Wanted: a fastener that holds a mower's bumper band to its cover, pushed in by hand from outside and visible to the customer. A dealer, who can reach behind the walls from below, takes it out when the band is replaced.

It passes through two plastic walls with aligned holes of 7.2 mm. Together the walls are about 6 mm thick. The outer face is nearly flat, with a radius of 380 mm at the front and straight at the sides. Behind the inner wall there are 12 mm of free depth. The band leaves 19 mm between the hole's middle and its upper edge.

If the band snags while the wheels pull at their peak, up to 100 N acts sideways on one fastener. Rain, sun and frost. Four to a mower make 80,000 a year.

A push-in fastener without tools means a snap: a split shank with barbs. PP bends repeatedly without cracking, and at 80,000 a year moulding is the obvious way.

The shank is 7 mm, an easy fit in the holes. A slit about 2.4 mm wide divides it into two legs. The barbs measure 8.2 mm across, so each leg bends in by 0.5 mm. Over its 6.7 mm length that strains the PP on the leg's round outer side, 1.4 mm from the neutral axis, by about 4.7 %. The barbs fade out toward the slit's ends, where the leg can't move inward and would jam.

The grip under the head is 6.4 mm, which leaves about 0.4 mm over the walls so that the barbs always snap out. Their backs are square; pliers behind the wall release them.

A snag of 100 N shears about 22 mm² at the joint between the walls, or 4.5 MPa. The head is a low dome of 18 mm that covers the hole and gives grass nothing to catch. Parted along its axis, the plug draws with slit and barbs open.

CAD program (build123d, mm):

```python
"""Skirt plug."""

from build123d import *

PLUG_D = 18
PLUG_SHANK = 7
PLUG_GRIP = 6.4

r, head = PLUG_SHANK / 2, PLUG_D / 2
with BuildPart() as plug:
    with BuildSketch(Plane.XZ):
        with BuildLine():
            Polyline((0, -PLUG_GRIP - 4), (r - 0.8, -PLUG_GRIP - 4), (r + 0.6, -PLUG_GRIP - 0.6), (r + 0.6, -PLUG_GRIP), (r, -PLUG_GRIP), (r, 0), (head, 0.15), (head, 1.1))
            RadiusArc((head, 1.1), (0, 2.6), -28)
            Line((0, 2.6), (0, -PLUG_GRIP - 4))
        make_face()
    revolve(axis=Axis.Z)
    with BuildSketch(Plane.XY.offset(-PLUG_GRIP)):  # the barbs run out toward the slit, where they can't give way
        Circle(head)
        Ellipse(r + 0.7, r, mode=Mode.SUBTRACT)
    extrude(amount=-4, mode=Mode.SUBTRACT)
    with BuildSketch(Plane.XZ):  # the slit that lets the barbs close
        Polygon((-1.1, -0.3), (-1.4, -12), (1.4, -12), (1.1, -0.3), align=None)
    extrude(amount=6, both=True, taper=-1, mode=Mode.SUBTRACT)

result = plug.part
```
